The wrist of a robot is a fork that swings on a 30 mm shaft in two tapered roller bearings. The shaft goes in from the right; at its left end something must join it to the fork's left cheek and set the bearings. Measure outward from the left bearing's inner ring. The shaft runs on for 33 mm and has an M10 thread in its end. A shaft seal for 40 mm lies from 2 to 7 mm, and the cheek has a 40 mm H7 bore from 10 to 44 mm. Preload must be 0.05 mm, set at assembly with 20 × 28 mm shims, about 1 mm in all. The cheek brings roughly 1 kN at rest. 300 a year.

A closed sleeve does all three jobs. It slips over the shaft's end, fills the cheek's bore and pushes on the bearing's inner ring.

Outside it is 39.98 mm, a sliding fit in the cheek and a running track for the seal. Inside it is 30.04 mm, and 34 mm deep: 33 for the shaft and 1 for the shims. The M10 screw pulls the closed end hard against shims and shaft, so the shims alone set the preload and the screw can be fully tightened.

The end is 10 mm thick, which takes a countersunk head flush with the cheek at 44 mm. Over 34 mm of cheek, 1 kN is under 1 MPa. C45 is turned with seat and bore in one chucking, because any runout between them would tilt the fork. Small chamfers lead it through the seal.

The part in build123d (millimetres):

```python
"""Wrist sleeve.

z = 0 is midway between the two bearings, which a 14 mm rib keeps apart. The left bearing's inner ring ends at z = -24, and outward is toward -z.
"""

from build123d import *

O = [(0, 0)]
LEAD = 0.8
CLEAR = {3: 3.4, 4: 4.5, 5: 5.5, 6: 6.6, 8: 9, 10: 11, 12: 13.5, 16: 17.5}
SINK = 2.24  # ISO 10642 head across, in diameters
WRIST_BEARING = (30, 55, 17)
WRIST_RIB = 14
WRIST_SHIM = (20, 28, 1)
SHAFT_SEAT = 40
SHAFT_END = -57
SHAFT_M = 10
SLEEVE_END = -68


def turned(profile, at=O, plane=Plane.XY, mode=Mode.ADD, rounds=()):
    """Revolves a profile of (radius, level) about the plane's normal at each place. rounds: (corner, radius)."""
    with BuildPart(mode=Mode.PRIVATE) as feature:
        with BuildSketch(Plane.XZ) as sketch:
            with BuildLine():
                Polyline(*[p for k, p in enumerate(profile) if p != profile[k - 1]], close=True)
            make_face()
            for k, radius in rounds:
                fillet(sketch.vertices().sort_by_distance((*profile[k], 0))[0], radius)
        revolve(axis=Axis.Z)
    add([plane * Pos(x, y) * feature.part.solid() for x, y in at], mode=mode)


WRIST_STACK = WRIST_BEARING[2] + WRIST_RIB / 2
SLEEVE_FLOOR = SHAFT_END - WRIST_SHIM[2]
SLEEVE_OUTSIDE = [(SHAFT_SEAT / 2 - LEAD, SLEEVE_END), (SHAFT_SEAT / 2 - 0.01, SLEEVE_END + LEAD), (SHAFT_SEAT / 2 - 0.01, -WRIST_STACK - LEAD), (SHAFT_SEAT / 2 - LEAD, -WRIST_STACK)]
SLEEVE_INSIDE = [(SINK * SHAFT_M / 2, SLEEVE_END), (CLEAR[SHAFT_M] / 2, SLEEVE_END + (SINK * SHAFT_M - CLEAR[SHAFT_M]) / 2), (CLEAR[SHAFT_M] / 2, SLEEVE_FLOOR), (WRIST_BEARING[0] / 2 + 0.02, SLEEVE_FLOOR),
                 (WRIST_BEARING[0] / 2 + 0.02, -WRIST_STACK - LEAD), (WRIST_BEARING[0] / 2 + LEAD, -WRIST_STACK)]

with BuildPart() as sleeve:
    turned(SLEEVE_OUTSIDE + SLEEVE_INSIDE[::-1])

result = sleeve.part
```
